This wall parts a wire saw's wet cutting room from its drives. Datums: the frame's deck and the machine's middle.

- It joins the cabinet's roof, underside at 1,044 mm, and the side walls' flanges, whose inner edges are 450 mm out.
- The cabinet is lowered over a raw iron headstock: radius 112 mm round three axes (190 mm to each side at 411 high, and the middle at 661), with flanks 302 mm out down to the deck. Cabinet and iron may be out by 3 and 2 mm. A glued rubber strip closes the gap; along the deck it reaches 432 mm out.
- On each side, 345 mm out, the wire crosses at 159 mm, untouched, and a gutter 42 mm wide fills 22 to 40 mm.
- On the right are M6 screws for hose clips, 405 mm out at 206 and 616 mm, and an M32 cable gland, 150 mm out at 1,006 mm.
- Gritty coolant splashes one face.
- 30 a year.

The wall has to come down over the headstock with the cabinet, so its opening can't be a closed hole. It is an arch, open at the bottom, with a leg of 148 mm on each side.

The arch follows the headstock 8 mm away. Errors of 3 and 2 mm can use up 5 of that, and 3 mm remain, so neither casting nor weldment needs trimming. The legs end 5 mm above the deck. The rubber strip covers both gaps, but for the last 18 mm under each leg, between the strip's end and the wall flange. Coolant would creep through there, so these two spots must be filled with joint sealant once the strip is glued.

I cut it by laser from 2 mm 304 stainless, without a bend. It stands the coolant bare, and is masked while the cabinet is painted. At 916 mm wide it laps each wall flange by 8 mm for the weld.

The wire gets upright slots of 30 x 16 mm, which leave it about 8 mm to each side. Below them, windows of 52 x 32 mm let the gutters through with 5 mm at the sides.

CAD program (FreeCAD, mm):

```python
"""Bulkhead. Parts the wet hood from the bays, and fits round the headstock.

x runs from the machine's middle to its right, and y up from the floor: the deck lies at y = 834. The wet face is z = 2.
"""

import math
import FreeCAD as App
import Part
from FreeCAD import Vector

SIDES = {-1: "left", 1: "right"}
WIDTH = 1060
FLANK = WIDTH / 2
LEDGE_Z = 836
ROOF_Z = 1880
SHEET = 2
EAVES_Z, DECK_Z = ROOF_Z - SHEET, LEDGE_Z - SHEET
STEP_FLANGE = 80
CABINET_PLAY = 8  # round the raw casting, for 3 of error in the weldment and 2 in the iron
BULKHEAD_SILL = (5, 16)
WIRE_WAY = (30, 16)
ROLLER_D, ROLLER_SPAN, ROLLER_Z, ROLLER_RISE = 140, 380, 1245, 250
ROLLERS = {"top roller": (0, ROLLER_Z + ROLLER_RISE), "left roller": (-ROLLER_SPAN / 2, ROLLER_Z), "right roller": (ROLLER_SPAN / 2, ROLLER_Z)}
WIRE_D = 0.25
GROOVE = 0.5
WEB_R = ROLLER_D / 2 - GROOVE + WIRE_D / math.sqrt(2)
HEAD_R = 112
WIRE_Y = 345
LEAD_LEAN = 18
SPOUT_WINDOW = (52, 32, 866)
LEAN_SIN, LEAN_COS = math.sin(math.radians(LEAD_LEAN)), math.cos(math.radians(LEAD_LEAN))
LEAVE_Y, LEAVE_Z = ROLLER_SPAN / 2 + WEB_R * LEAN_COS, ROLLER_Z + WEB_R * LEAN_SIN
RUN_Z = LEAVE_Z - (WIRE_Y - LEAVE_Y) * LEAN_COS / LEAN_SIN
RISER_Y, RISER_CLIPS = 405, (1040, 1450)
HOOD_GLAND = (150, 1840)  # x, y in the bulkhead
CLEAR = {3: 3.4, 4: 4.5, 5: 5.5, 6: 6.6, 8: 9, 10: 11, 12: 13.5, 16: 17.5}


def holes(points, d, z0, z1):
    return [Part.makeCylinder(d / 2, z1 - z0, Vector(u, v, z0)) for u, v in points]


def prism(edges, z0, z1):
    face = Part.Face(Part.Wire(edges))
    face.translate(Vector(0, 0, z0))
    return face.extrude(Vector(0, 0, z1 - z0))


def oblong(wide, high, r, middle, z0, z1):
    x, y = middle
    box = Part.makeBox(wide, high, z1 - z0, Vector(x - wide / 2, y - high / 2, z0))
    corners = [e for e in box.Edges if e.BoundBox.ZLength > (z1 - z0) / 2]
    return box.makeFillet(r, corners)


def slot(x, y, long, wide):
    """The edges of an upright slot about its middle."""
    r, reach = wide / 2, (long - wide) / 2
    a, b = Vector(x + r, y - reach, 0), Vector(x + r, y + reach, 0)
    c, d = Vector(x - r, y + reach, 0), Vector(x - r, y - reach, 0)
    return [
        Part.LineSegment(a, b).toShape(),
        Part.Arc(b, Vector(x, y + long / 2, 0), c).toShape(),
        Part.LineSegment(c, d).toShape(),
        Part.Arc(d, Vector(x, y - long / 2, 0), a).toShape(),
    ]


def head_outline(grow, foot):
    """The headstock seen from the front: the rollers' triangle, rounded, on straight flanks."""
    r = HEAD_R + grow
    top, left, right = [Vector(x, y, 0) for x, y in ROLLERS.values()]
    lean = math.atan2(ROLLER_SPAN / 2, ROLLER_RISE)  # of the slopes' normals

    def out(angle):
        return Vector(r * math.cos(angle), r * math.sin(angle), 0)

    right_foot = Vector(right.x + r, foot, 0)
    left_foot = Vector(left.x - r, foot, 0)
    right_side, left_side = right + out(0), left + out(math.pi)
    right_low, right_high = right + out(lean), top + out(lean)
    left_low, left_high = left + out(math.pi - lean), top + out(math.pi - lean)
    return [
        Part.LineSegment(left_foot, right_foot).toShape(),
        Part.LineSegment(right_foot, right_side).toShape(),
        Part.Arc(right_side, right + out(lean / 2), right_low).toShape(),
        Part.LineSegment(right_low, right_high).toShape(),
        Part.Arc(right_high, top + out(math.pi / 2), left_high).toShape(),
        Part.LineSegment(left_high, left_low).toShape(),
        Part.Arc(left_low, left + out(math.pi - lean / 2), left_side).toShape(),
        Part.LineSegment(left_side, left_foot).toShape(),
    ]


half = FLANK - STEP_FLANGE + 8
sill = DECK_Z + BULKHEAD_SILL[0]
bulkhead = Part.makeBox(2 * half, EAVES_Z - sill, SHEET, Vector(-half, sill, 0))
cuts = [prism(head_outline(CABINET_PLAY, DECK_Z), 0, SHEET)]
for side in SIDES:  # the wire passes untouched, and its gutter leads back below it
    cuts.append(prism(slot(side * WIRE_Y, RUN_Z, *WIRE_WAY), 0, SHEET))
    cuts.append(oblong(*SPOUT_WINDOW[:2], 3, (side * WIRE_Y, SPOUT_WINDOW[2]), 0, SHEET))
cuts += holes([(RISER_Y, z) for z in RISER_CLIPS], CLEAR[6], 0, SHEET)
cuts += holes([HOOD_GLAND], 32.5, 0, SHEET)
for tool in cuts:
    bulkhead = bulkhead.cut(tool)

result = bulkhead
Part.show(result)
```
